Where a reducer is screwed to the inside of an aluminium wrist fork, its screws have play; this part puts the two on one axis and keeps the reducer's oil from the belt outside. Measure outward from the joint face. The fork's cheek is 11 mm thick with a 36 mm bore, and the reducer behind it has a 24.06 mm bore, free for the first 6 mm, where its turning input begins. A 12 mm shaft, turning at up to 3,300 rpm, runs through both. It is pushed in last from outside with a key fitted, 15.5 mm across the corners. On the shaft, a circlip starts at 10 mm and a pulley at 11 mm. The wrist warms by 40 K, which raises the oil side by 0.14 bar. 150 a year.

Two bores of different size need one stepped ring, turned from C45 so that both diameters can be finished in one clamping.

The large step is 36.06 mm, a press fit in the cheek. Aluminium grows faster than steel, by about 36 × 40 × 11.5 × 10⁻⁶ = 0.017 mm here, so most of the 0.06 mm grip remains when warm. The small step is 24.03 mm and enters the reducer by 5.5, with 0.03 mm of play and its end 0.5 short of the turning input.

Oil has two ways out. Along the shaft it meets a 12 × 24 × 7 lip seal, whose seat opens outward so that it can go in after the shaft. Round the small step it meets an O-ring, 1.5 thick, in a groove of 21.7 diameter, squeezed by about a fifth.

The 17 mm bore lets the shaft pass with its key in place. At 9 mm the outer face ends 1 mm short of the circlip and 2 mm short of the pulley.

CAD program (build123d, mm):

```python
"""Centring bush."""

import math
from build123d import *

COUNTERBORE = {4: 8, 5: 10, 6: 11, 8: 14, 10: 18, 12: 20, 16: 26, 20: 33}
LEAD_IN = 0.5
PRESS = 0.02  # a third of the large step's interference
CUT = Mode.SUBTRACT


def turn(outline, at=Plane.XY, mode=Mode.ADD):
    """An outline of (diameter, z), closed along the axis and revolved about it."""
    points = [(0, outline[0][1])] * bool(outline[0][0]) + [(d / 2, z) for d, z in outline] + [(0, outline[-1][1])] * bool(outline[-1][0])
    with BuildSketch(Plane(at.origin, at.x_dir, -at.y_dir)) as half:
        Polygon(*points, align=None)
    revolve(half.sketch, Axis(at.origin, at.z_dir), mode=mode)


def barrel(d, z0, z1, edge=LEAD_IN):
    """Outline of a cylinder with both edges broken; a negative edge gives a bore its lead-ins."""
    return [(d - 2 * edge, z0), (d, z0 + abs(edge)), (d, z1 - abs(edge)), (d - 2 * edge, z1)]


def seat(d, floor, mouth):
    """Outline of a seat, from its floor to the lead-in at its mouth."""
    return [(d, floor), (d, mouth - math.copysign(LEAD_IN, mouth - floor)), (d + 2 * LEAD_IN, mouth)]


def round_groove(inner, outer, z0, z1, at=Plane.XY):
    with BuildSketch(at.offset(z0)) as groove:
        Circle(outer / 2)
        Circle(inner / 2, mode=CUT)
    extrude(groove.sketch, z1 - z0, dir=at.z_dir, mode=CUT)


def drill(*sets):
    for h in sets:
        outline = [(h.seat or COUNTERBORE[h.m], z) for z in (h.sink, 0)] if h.sink else []
        outline += [(h.m, 0), (h.m, -h.thread)] if h.thread else []
        if h.depth > h.thread:
            outline += [(h.d, -h.thread), (h.d, -h.depth)]
        if h.kind in ("blind", "dowel"):
            outline.append((0, -h.depth - h.d / 2 / math.tan(math.radians(59))))
        with BuildPart() as bit:
            turn(outline)
        add([h.at * Pos(*spot) * bit.part.solid() for spot in h.spots], mode=CUT)


CENTRING_D = 36
BUSH_H, BUSH_SPIGOT, BUSH_SEAL_Z, BUSH_GROOVE = 9, 5.5, 2, (21.7, -4, -2)
CENTRING_BUSH = (barrel(24.03, -BUSH_SPIGOT, 0)[:2] + [(24.03, 0)] + barrel(CENTRING_D + 3 * PRESS, 0, BUSH_H),
                 barrel(17, -BUSH_SPIGOT, 0, -0.3)[:2] + [(17, BUSH_SEAL_Z)] + seat(24, BUSH_SEAL_Z, BUSH_H))


def turned(outside, inside=None, *holes):
    with BuildPart() as part:
        turn(outside)
        if inside:
            turn(inside, mode=CUT)
        drill(*holes)
    return part.part


with BuildPart() as bush:
    add(turned(*CENTRING_BUSH))
    round_groove(BUSH_GROOVE[0], CENTRING_D, *BUSH_GROOVE[1:])

result = bush.part
```
